- Lower deck of a small six-legged robot; carries six upright hip servos. One a year, dry indoor use.
- Datum: centre, x right, y rear, mm.
- Servo cases 22.5 x 12, corners R0.8. Shafts at (±45, 0) and (±40, ±65), 5.9 from the case's outer end; cases point inward, the end ones at 45°. Reaction 0.157 N m each.
- Under each shaft, a bush: spigot 8.9 x 1.8, flange 11.5 across. It brings 3.7 N upward and 5 N sideways.
- Middle legs swing ±45°. Every leg has a cross wall 12 from its shaft, and side walls 17 to 20 off its centre line that start 9 out.
- Posts at (±32, ±31) along y and (0, -65) along x: tabs 3 x 3, 3 high, 12 apart, M3 between.
- Lead combs: such tabs at x ±26.75, y -25 and 48.5.
- Circuit board: M3 spacers at x ±18, y -31, 20, 64.
- Way through from below for M3 countersunk screws, heads 5.6 across, and their screwdriver: the screws stand at (±27, ±9) in the deck above.

The servos need shallow seats as well as holes, so this is routed from 3 mm MDF, which also brings the 3 mm tabs flush.

Each seat is 1.0 mm deep and 22.8 x 12.3 mm, 0.3 over the case, with a lead-in. Its walls take the reaction: 0.157 N m over 22.5 mm is 7 N. The 2 mm floor left has a 9 mm hole for the bush's 1.8 mm spigot, which therefore stays below the case.

Round each shaft the plate is a lobe of 9 mm radius, 3 mm clear of the leg's cross wall. The price is only 0.7 mm of board outside the seat's outer corners, and 0.4 mm at the lead-in. Between the lobes the deck is 72 mm wide: at 45° of swing a middle leg's side wall comes in to x = 37.2, 1.2 mm from the edge. Radii of 7 mm ease the lobes into it.

Post and board screws are countersunk from below. Four 6 mm holes let the upper deck's screws and the screwdriver through. Straight under the screws, they would leave only 0.4 mm of board beside the middle seats' inner corners, and 0.1 mm at the lead-in, which would crumble. They can't be much smaller, for the screws' heads are 5.6 mm. So their centres are at (±27, ±9.5): that leaves 0.8 and 0.5 mm. The 4.5 mm blade of a driver for M3 cross recesses has 0.75 mm of room all round, so it still stands upright under screws that are 0.5 mm off the holes' centres. The heads have only 0.2 mm, so each screw first goes through on the driver's tip, and is moved over between the decks.

CAD program (build123d, mm):

```python
"""Bottom plate."""

import math
from build123d import *

SHEET = 3
PLAY = 0.2  # of a tab in its mortise
CASE_PLAY = 0.3  # of a servo in its seat, for cases that are up to 0.2 over
TAB = 3
LEAD_IN = 0.3
CORNER_R = 0.6  # inside corners and their reliefs, for a 1 mm router cutter
M3_HOLE = 3.2
HEAD_D = 5.6
SERVO_L = 22.5
SERVO_W = 12
SHAFT_FROM_END, SERVO_R = 5.9, 0.8
SEAT = 1  # the case's bottom is let into its plate, whose walls take the reaction torque
SPIGOT_HOLE = 9
LOBE_R = 9
BODY_W, BODY_L = 72, 138
END_HIP_X, END_HIP_Y, MID_HIP_X, END_LOBE_ANGLE, WAIST_R = 40, 65, 45, 45, 7
POST_TABS = 12
POST_INSET = 4
SIDE_POST_Y = 31
COMB_Y = (-25, 48.5)
COMB_W = 59
COMB_LEG = 5.5
COMB_TAB_X = (COMB_W - COMB_LEG) / 2
CROSS_RIB_Y = 9
CROSS_SCREW_X = 27
DRIVER_HOLE_D = 6
DRIVER_HOLE_OFF = 0.5  # from under the screws, away from the middle seats' corners
PCB_HOLES = [(x, y) for y in (-31, 20, 64) for x in (-18, 18)]
LEGS = {
    "front right": (END_HIP_X, -END_HIP_Y, -END_LOBE_ANGLE, -25, -25, 54, None),
    "middle right": (MID_HIP_X, 0, 0, 0, 2, 86, 11),
    "rear right": (END_HIP_X, END_HIP_Y, END_LOBE_ANGLE, 25, 32, 30, None),
    "front left": (-END_HIP_X, -END_HIP_Y, 180 + END_LOBE_ANGLE, 205, 205, 87, 1),
    "middle left": (-MID_HIP_X, 0, 180, 180, 184.5, 30.5, None),
    "rear left": (-END_HIP_X, END_HIP_Y, 180 - END_LOBE_ANGLE, 155, 160, 58.5, None),
}
POSTS = [Location((x * (BODY_W / 2 - POST_INSET), y * SIDE_POST_Y), 90 * x) for x in (1, -1) for y in (-1, 1)]
POSTS.append(Location((0, POST_INSET - BODY_L / 2)))
LOBES = [Location((x, y), way) for x, y, way, *_ in LEGS.values()]
HIP_SERVOS = [lobe * Rot(0, 0, 180) for lobe in LOBES]
DRIVER_HOLES = [(x * CROSS_SCREW_X, y * (CROSS_RIB_Y + DRIVER_HOLE_OFF)) for y in (-1, 1) for x in (-1, 1)]
COMB_TABS = [(x * COMB_TAB_X, y) for y in COMB_Y for x in (-1, 1)]
RELIEF = CORNER_R / math.sqrt(2)
TURNED = Rot(180, 0, 0)


def mortise(length=TAB + PLAY, width=SHEET + PLAY):
    """A square hole with a cutter relief in each corner."""
    with BuildSketch() as hole:
        Rectangle(length, width)
        with GridLocations(length - 2 * RELIEF, width - 2 * RELIEF, 2, 2):
            Circle(CORNER_R)
    return hole.sketch


def case_outline(play=CASE_PLAY):
    """The servo's case round its shaft; it reaches to +x."""
    with BuildSketch() as case:
        with Locations((SERVO_L / 2 - SHAFT_FROM_END, 0)):
            RectangleRounded(SERVO_L + play, SERVO_W + play, SERVO_R)
    return case.sketch


def servo_seats(plate, places):
    """The plate with a seat for a servo at each place, and the hole for the pivot's bush in the seat's floor."""
    with BuildPart() as seated:
        add(plate)
        with BuildSketch(Plane.XY.offset(SHEET)):
            with Locations(*places):
                add(case_outline())
        extrude(amount=-SEAT, mode=Mode.SUBTRACT)
        chamfer([e for place in places for e in rim(seated.part, place.position.X, place.position.Y, SERVO_W / 2)], LEAD_IN)
        with Locations(*places):
            Hole(SPIGOT_HOLE / 2)
    return seated.part


def rim(part, x, y, radius):
    """The edges of the opening round (x, y) in the plate's upper face."""
    face = part.faces().sort_by(Axis.Z)[-1]
    return [e for w in face.inner_wires() if w.distance_to((x, y, SHEET)) < radius + PLAY for e in w.edges()]


def body_outline():
    with BuildSketch() as deck:
        Rectangle(BODY_W, BODY_L)
        with Locations(*LOBES):
            with Locations((-LOBE_R, 0)):
                SlotCenterToCenter(2 * LOBE_R, 2 * LOBE_R)
        fillet(deck.vertices().filter_by(lambda v: abs(abs(v.X) - BODY_W / 2) < PLAY and abs(v.Y) < END_HIP_Y - LOBE_R), WAIST_R)
        fillet(deck.vertices().filter_by(lambda v: abs(abs(v.Y) - BODY_L / 2) < PLAY and abs(v.X) < BODY_W / 2), WAIST_R)
        with Locations(*POSTS):
            with GridLocations(POST_TABS, 0, 2, 1):
                add(mortise(), mode=Mode.SUBTRACT)
    return deck.sketch


with BuildPart() as plate:
    with BuildSketch():
        add(body_outline())
        with Locations(*COMB_TABS):
            add(mortise(), mode=Mode.SUBTRACT)
    extrude(amount=SHEET)
    with Locations(*[post * TURNED for post in POSTS], *[Pos(x, y) * TURNED for x, y in PCB_HOLES]):
        CounterSinkHole(M3_HOLE / 2, HEAD_D / 2, counter_sink_angle=90)
    with Locations(*DRIVER_HOLES):  # the way through for screws and screwdriver, from below
        Hole(DRIVER_HOLE_D / 2)

result = servo_seats(plate.part, HIP_SERVOS)
```
